- Job: the front cross member of a tracked mower's frame. It carries the bumper, a lamp bar and two lamps.
- Datum: middle of its front face; x sideways, y rearward, z up.
- Side plates: inner faces at x ±297.
- Frame rails: 30 x 60 mm, centred on x ±282 and z 0, starting at y 50.
- Bumper: four M10 bolts from the front at x ±212 and ±257, z 0.
- Lamp bar: rests at z 30; M8 bolts from above at x ±102, y 26.
- Lamps: rest at z 30, x ±212, y 26; their feet are tapped M6, so the bolts come from below.
- Load: an actuator on the bumper pulls 3,000 N at x 0, forward and 24° to 52° downward.
- Outdoors, wet. 300 a year.

The member must offer a front face for the bumper and a top face for the lamps, while leaving tools access from behind. A channel open to the rear does this: 60 mm high, 50 mm deep and 594 mm long, so it fills the space between the side plates and ends at the rails.

It is laser-cut from 3.04 mm S235 and folded twice. At 24° the pull is 2,739 N forward and 1,225 N down. Taken at mid-span between the side plates, that gives 407 and 182 N m, or about 130 MPa together at the flange edge. The yield is 235 MPa.

Holes of 12.5 and 10.5 mm centre weld nuts for the bumper and lamp bar. Each lamp has a 6.6 mm hole in the top flange and a 20 mm hole below it, through which a socket reaches the bolt.

CAD program (FreeCAD, mm):

```python
"""Front member. The brief's datum, the middle of the front face, lies at (0, 20, 320) here."""

import FreeCAD as App
import Part
from FreeCAD import Vector

THIN = 1.52
SHEET = 3.04
PLATE = 4.76
THICK = 6.35
BEND_R = {THIN: 1.6, SHEET: 3.2, PLATE: 5, THICK: 8}  # inside radius of an air bend
CLEAR = {3: 3.4, 4: 4.5, 5: 5.5, 6: 6.6, 8: 9, 10: 11, 12: 13}  # bolt holes
WELD_NUT = {6: (11, 5, 8), 8: (14, 6.5, 10.5), 10: (17, 8, 12.5)}  # DIN 929: flats, height, pilot
SIDES = (1, -1)  # left, right
FRAME_X = 297  # inner face of the side plates
RAIL_H = 60
RAIL_Z = 320
RAIL_TOP = RAIL_Z + RAIL_H / 2
RAIL_LOW = RAIL_Z - RAIL_H / 2
NOSE_Y = 20
NOSE_END = 70
BUMPER_BOLTS = (-257, -212, 212, 257)
HOOD_BOLT_X, HOOD_BOLT_Y = 102, 46
LAMP_X = 212
LAMP_Y = 46


def rounded_bar(inset, r):
    """Bar along x, inset from the outside of the member, with its two front edges rounded."""
    y = NOSE_Y + inset
    bar = Part.makeBox(2 * FRAME_X, NOSE_END - y, RAIL_H - 2 * inset, Vector(-FRAME_X, y, RAIL_LOW + inset))
    front = [e for e in bar.Edges if abs(e.CenterOfMass.x) < 0.01 and abs(e.CenterOfMass.y - y) < 0.01]
    return bar.makeFillet(r, front)


def holes(part, points, d, axis, depth):
    """Drills through part both ways from the points, along axis."""
    drills = [Part.makeCylinder(d / 2, 2 * depth, p - axis * depth, axis) for p in points]
    return part.cut(drills)


bend = BEND_R[SHEET]
member = rounded_bar(0, bend + SHEET).cut(rounded_bar(SHEET, bend))

Y = Vector(0, 1, 0)
Z = Vector(0, 0, 1)
member = holes(member, [Vector(x, NOSE_Y, RAIL_Z) for x in BUMPER_BOLTS], WELD_NUT[10][2], Y, 5)
member = holes(member, [Vector(s * HOOD_BOLT_X, HOOD_BOLT_Y, RAIL_TOP) for s in SIDES], WELD_NUT[8][2], Z, 5)
member = holes(member, [Vector(s * LAMP_X, LAMP_Y, RAIL_TOP) for s in SIDES], CLEAR[6], Z, 5)
member = holes(member, [Vector(s * LAMP_X, LAMP_Y, RAIL_LOW) for s in SIDES], 20, Z, 5)  # a socket passes here

result = member.removeSplitter()
Part.show(result)
```
